- Carries the tread of a transport robot's drive wheel and joins it to a hub reducer.
- Finished wheel: Ø150, 50 mm wide. An elastomer tread is bonded on and needs at least 6 mm of thickness.
- Hub, measured outward from the wheel's inboard face: a flange of Ø122 from 2 to 15 mm, with eight M5 threads on Ø112, then a drum of Ø96 to 49 mm.
- Wheel load up to 2.6 kN; torque up to 76 Nm, both ways.
- The wheel has to come off from the outside.
- 600 pieces a year, for dry, dusty halls.

Hub and tread leave a ring between Ø96 and about Ø138. I turn it from thick aluminium tube, 6061-T6, which wastes little and keeps the wheel light.

The inboard side has a recess, Ø123 and 15 mm deep, that swallows the hub's flange, so the rim can use the full 50 mm of width. The Ø96 bore centres it on the drum. An outside of Ø135 leaves 6 mm of wall round the recess and 7.5 mm for the tread.

Eight M5 screws go in from outside, with their heads sunk 6 mm into Ø10 counterbores, clear of anything the wheel brushes past. They clamp the recess floor on the flange. At about 5.5 kN each and a friction of 0.15, the joint holds 8 × 5,500 × 0.15 × 0.056 = 370 Nm, well over the 76 Nm, so the screws aren't sheared.

The model, in FreeCAD:

```python
"""Wheel rim. z = 0 is the inboard face."""

import math
import FreeCAD as App
import Part
from FreeCAD import Vector

WHEEL_W = 50
RIM_D = 135
DRUM_D, HUB_FLANGE, RIM_PCD, RIM_RECESS = 96, (122, 7, 20), 112, 15  # flange: diameter, from, to; these two count from the hub's mounting face, 5 inboard of z = 0
CLEAR = {3: 3.4, 4: 4.5, 5: 5.5, 6: 6.6, 8: 9, 12: 13.5}


def polar(diameter, count):
    """Points on a bolt circle."""
    turns = [math.radians(360 * k / count) for k in range(count)]
    return [(diameter / 2 * math.cos(t), diameter / 2 * math.sin(t)) for t in turns]


def bore(part, points, diameter, z0, z1):
    """Holes along z in the part."""
    return part.cut([Part.makeCylinder(diameter / 2, z1 - z0, Vector(x, y, z0)) for x, y in points])


def turned(points):
    """Revolves a half section: (diameter, z), or (diameter, z, chamfer)."""
    corners = [Vector(p[0] / 2, 0, p[1]) for p in points]
    section = []
    for k, (corner, point) in enumerate(zip(corners, points)):
        beside = (corners[k - 1], corners[(k + 1) % len(corners)])
        section += [corner + (other - corner).normalize() * point[2] for other in beside] if len(point) > 2 else [corner]
    face = Part.Face(Part.makePolygon(section + [section[0]]))
    return face.revolve(Vector(0, 0, 0), Vector(0, 0, 1), 360)


recess, head = HUB_FLANGE[0] + 1, 6
rim = turned([(recess, 0, 0.5), (RIM_D, 0), (RIM_D, WHEEL_W), (DRUM_D, WHEEL_W, 0.5), (DRUM_D, RIM_RECESS, 1), (recess, RIM_RECESS)])
rim = bore(rim, polar(RIM_PCD, 8), CLEAR[5], RIM_RECESS, WHEEL_W)
rim = bore(rim, polar(RIM_PCD, 8), 10, WHEEL_W - head, WHEEL_W)

result = rim
Part.show(result)
```
